Air drawn into a titrant bottle first passes a small upright tube of molecular sieve. Please design the closure for the tube's open top, 3,000 a year.

The tube is moulded PP. At its rim, which is the datum, it is 20 mm across outside and 17.2 inside. The bore narrows downward by 0.6 degrees a side. The beads are 2 mm or larger and may fill the tube to 6 mm below the rim.

The closure must keep them in if the bottle is knocked over, and let air in at 1 mL a second without noticeable suction. Users pull it off with their fingers every few weeks to change the beads, so it has to hold by itself and come off without a tool. Room above and around the rim is free. It stands in laboratory air, with some acid vapour, at 5 to 40 °C.

A push-in lid needs no thread and comes off by hand. PP suits the vapour, and one plain mould parted under the lid makes it.

The plug is 17.3 mm across at the rim, 0.1 mm more than the bore, and leans by the same 0.6 degrees. It therefore grips along its length rather than on one edge. It is 5 mm long, which ends above the beads, and its lower edge is tapered to find the bore. Inside it is hollow, with a wall about 1.5 mm thick at the lid, so it can give a little and doesn't sink as it cools.

The lid is 22 mm across and 1.6 thick. It stands 1 mm over the tube all round, for a fingernail.

One hole in the middle, 1.4 to 1.5 mm wide, lets in the air. At 1 mL a second the air moves at about 0.65 m/s, so the suction is negligible, and a 2 mm bead can't pass.

The model, in FreeCAD:

```python
"""Drying tube cap."""

import math
import FreeCAD as App
import Part
from FreeCAD import Vector

PIN_DRAFT = 0.6
DRYER_D = 20


def lean(high, angle):
    return high * math.tan(math.radians(angle))


def turned(points):
    """Revolves a half section of (radius, z) points about z."""
    corners = [Vector(x, 0, z) for x, z in points]
    face = Part.Face(Part.makePolygon(corners + corners[:1]))
    return face.revolve(Vector(0, 0, 0), Vector(0, 0, 1), 360)


r = DRYER_D / 2 - 1.4 + 0.05
part = turned([
    (0.75, 0),
    (r - 1.5, 0),
    (r - 1.3, -5),
    (r - 0.4, -5),
    (r - lean(4.5, PIN_DRAFT), -4.5),
    (r, 0),
    (DRYER_D / 2 + 1, 0),
    (DRYER_D / 2 + 0.9, 1.6),
    (0.7, 1.6),
])

result = part
Part.show(result)
```
